We need the plate that holds a small wind turbine's steel foot down on a tower top. Positions are from the plate's centre, with angles anticlockwise from above.

- The tower has six M12 studs on a 180 mm circle, at 75, 105, 195, 225, 315 and 345°.
- A 60.3 mm steel tube stands on the centre. Its last 6 mm is turned down to 58 mm.
- Three steel gussets, 5 mm thick, stand at 90, 210 and 330°, from radius 38 to 88.
- An M8 earth stud, 40 mm long, stands upright at radius 48 and 150°.

A storm gust pushes the rotor with 500 N, 1,576 mm above the tower face, so the plate must pass about 790 N m to the studs. Two fitters carry everything up, so leave out weight that does no work. Expect rain and -20 to +40 °C. We build 1,500 a year.

The plate has to spread 790 N m from tube and gussets to three pairs of studs, without spare weight.

I cut it by laser from 12 mm S235, which welds readily to tube and gussets. One pair of studs pulls against the other two over 130 mm: 790 / 0.13 = 6.1 kN, or about 3 kN a stud. Each stud stands 21 mm from its gusset's face. Over the gusset's 50 mm foot that bends the plate to 3 kN x 21 mm / 1,200 mm³ = 53 MPa.

At 220 mm across, the rim lies 20 mm outside the studs' centres, so an M12 washer sits fully on metal. Between the pairs little load passes, so three scallops of 70 mm radius take out about 1.2 kg. They leave 8 mm outside the earth stud's hole, which is tapped right through.

The 58.5 mm centre hole locates the tube's turned end, and the 14 mm stud holes give 1 mm of play all round. Powder coating follows welding.

CAD program (OpenSCAD, mm):

```openscad
// Base plate.

$fn = 192;

TUBE_FIT = 0.5;
BASE_D = 220;
BASE_T = 12;
BASE_WAIST_R = 60;
BASE_SCALLOP_R = 70;
BASE_CORNER = 8;
ANCHOR_D = 14;
ANCHOR_PCD = 180;
ANCHOR_SPREAD = 15;  // an M12 anchor stands so many degrees to each side of a gusset
GUSSETS = 3;
GUSSET_ANGLE = 90;
FOOT_SPIGOT_D = 58;
EARTH_R = 48;
EARTH_ANGLE = 150;
EARTH_THREAD = 8;

eps = 0.01;

module polar(radius, angle) {
    rotate([0, 0, angle]) translate([radius, 0, 0]) children();
}

module polar_array(radius, count, start) {
    for (i = [0 : count - 1])
        polar(radius, start + i * 360 / count) children();
}

module plan() {
    offset(r = BASE_CORNER) offset(delta = -BASE_CORNER)
        difference() {
            circle(d = BASE_D);
            polar_array(BASE_WAIST_R + BASE_SCALLOP_R, GUSSETS, GUSSET_ANGLE + 180 / GUSSETS)
                circle(r = BASE_SCALLOP_R);
        }
}

module hole(d) {
    translate([0, 0, -eps]) cylinder(d = d, h = BASE_T + 2 * eps);
}

difference() {
    linear_extrude(height = BASE_T) plan();
    hole(FOOT_SPIGOT_D + TUBE_FIT);
    for (side = [-1, 1])
        polar_array(ANCHOR_PCD / 2, GUSSETS, GUSSET_ANGLE + side * ANCHOR_SPREAD)
            hole(ANCHOR_D);
    polar(EARTH_R, EARTH_ANGLE) hole(EARTH_THREAD);
}
```
